- Covers the top of a photometer block, keeps stray light out and holds a flow cell and a mirror mount down in their pockets.
- Datum: centre of the block's top face, 36 wide (x) by 120 long (y).
- Flow cell: 18 x 24 at (0, -15), its top flush with the block. Two tube fittings, 6 across flats, stand on it at y -19.1 and -10.9.
- Mirror mount: 20 across at (0, 32), also flush.
- M3 threads in the block: (±13, -42), (-13, 53) and (13, 3). The last two also carry a circuit board on 5 mm spacers above the lid.
- A lamp spacer stands 2 above the top face, right against the block's end at y -60.
- Room air, occasional drips of buffer from the fittings.
- 150 a year.

Everything under the lid is flush, so a flat plate will do. It is laser-cut from 1.5 mm DC01 and powder-coated: black against reflections, and closed against drips.

The outline is the block's own but for the lamp end: 36 x 119.5. At the full 120 the lid would have no gap there at all: the lamp spacer begins at y -60, where the block ends, and the powder adds up to 0.1 to the edge. So the edge at the lamp end stands 0.5 back, at y -59.5. Once coated, that leaves 0.4 for the cutting tolerance and the screws' play in their holes. The block has no pocket under the strip left bare, so no light gets in there.

One slot, 9 x 17 with round ends, lets both fittings through. Their hexagons measure 6.9 over the corners and span about 15.1 together, so roughly 1 mm is free all round. The cell is 18 x 24, so the plate still bears on it on every side. The mirror mount is covered completely.

Four 3.4 holes match the block's threads. Two take the lid's own screws, at the lamp end; the other two are shared with the circuit board, whose long screws clamp the rear half of the lid.

CAD program (FreeCAD, mm):

```python
"""Photometer lid. Its z starts at the block's underside, 32 below the datum; x and y are the datum's."""

import FreeCAD as App
import Part
from FreeCAD import Vector

M3_FREE = 3.4
T = 1.5
OPTICS_SIZE = (36, 120, 32)
LAMP_GAP = 0.5  # the lid's edge stands so far off the lamp spacer, for powder and cutting tolerance
CELL_Y = -15
OPTICS_LID_SCREWS = [Vector(x, -42, OPTICS_SIZE[2]) for x in (-13, 13)]
AMPLIFIER = Vector(0, 28, OPTICS_SIZE[2])
AMPLIFIER_HOLES = [Vector(-13, 25, 0), Vector(13, -25, 0)]


def slot(center, width, length, height):
    """A slot along y, from center upwards."""
    r = width / 2
    s = length / 2 - r
    a, b = center + Vector(r, -s, 0), center + Vector(r, s, 0)
    c, d = center + Vector(-r, s, 0), center + Vector(-r, -s, 0)
    wire = Part.Wire([
        Part.LineSegment(a, b).toShape(),
        Part.Arc(b, center + Vector(0, length / 2, 0), c).toShape(),
        Part.LineSegment(c, d).toShape(),
        Part.Arc(d, center + Vector(0, -length / 2, 0), a).toShape(),
    ])
    return Part.Face(wire).extrude(Vector(0, 0, height))


w, length, h = OPTICS_SIZE
part = Part.makeBox(w, length - LAMP_GAP, T, Vector(-w / 2, -length / 2 + LAMP_GAP, h))
corners = [e for e in part.Edges if e.BoundBox.ZLength > T / 2]
part = part.makeFillet(2, corners)

part = part.cut(slot(Vector(0, CELL_Y, h), 9, 17, T))
for point in OPTICS_LID_SCREWS + [AMPLIFIER + hole for hole in AMPLIFIER_HOLES]:
    part = part.cut(Part.makeCylinder(M3_FREE / 2, T, point))

result = part
Part.show(result)
```
